Background: a spray spout sticks out of a thin sheet wall, and stalks push it up or down. The wall alone would dish, so it needs backing from inside.

Requirements, measured from the middle of the wall's height:
- The wall is 1.2 mm thick and 142.8 high, with flanges at top and bottom. Between their inner bends 134.8 mm is flat.
- The spout's round spigot, 12.4 in diameter, comes through 21.4 below the middle and reaches 4.7 past the wall's outer face.
- Two 2.9 x 13 tapping screws come from inside into the spout, whose material is 10 deep. Seen from inside they sit 6.5 left and 6.5 above the spigot's centre, and 6.5 right and 6.5 below it.
- Load: 30 N up or down, 120 mm in front of the wall.
- 60 a year, in a damp bay.

A push of 30 N at 120 mm is a moment of 3.6 N m on a 1.2 mm sheet. The stiff parts of that wall are its flanges, so the backing should reach them: a strip 130 high, just short of the bends in the 134.8 mm flat.

I cut it by laser from 3 mm 6061-T6, 36 wide. The weakest section is at the spigot hole, where 23.4 mm of width remains. About 2.4 N m of the moment ends up on the longer side, which gives roughly 70 MPa.

That share counts on both ends of the strip. A push presses one end against the sheet and lifts the other off it with about 28 N (3.6 N m over 130 mm), and the two screws hold the strip only near the spigot. So its whole face is glued to the inside of the wall before the spout goes on.

The spigot hole is 12.6, so the spigot locates the spout through wall and plate together and ends 0.5 proud. The screw holes are 3.2. Through 4.2 mm of metal, a 13 mm screw still bites 8.8 into the spout.

CAD program (CadQuery, mm):

```python
"""Spout plate."""

import cadquery as cq

PROFILE = 25
RAIL_Z = 397.5
BOX_TOP = 531
SHEET = 1.2
FLOOR_Z = RAIL_Z - PROFILE / 2  # its upper face
GASKET_GAP = 2
WALL_TOP = BOX_TOP - SHEET - GASKET_GAP
WALL_MID = (WALL_TOP + FLOOR_Z) / 2
SPOUT_Z = 435
SPOUT_SPIGOT = 12.4
SPOUT_SCREWS, SPOUT_PLATE = ((6.5, 6.5), (-6.5, -6.5)), (36, 130, 3)
FRONT_WALL_HOLES = [(0, SPOUT_Z - WALL_MID, SPOUT_SPIGOT + 0.2), *((-x, SPOUT_Z - WALL_MID + z, 3.2) for x, z in SPOUT_SCREWS)]

# leads a push on the spout to the wall's flanges
plate = cq.Workplane("XY").box(*SPOUT_PLATE, centered=(True, True, False)).edges("|Z").fillet(3)
for x, y, d in FRONT_WALL_HOLES:
    plate = plate.faces(">Z").workplane(origin=(x, y, 0)).hole(d)

result = plate
```
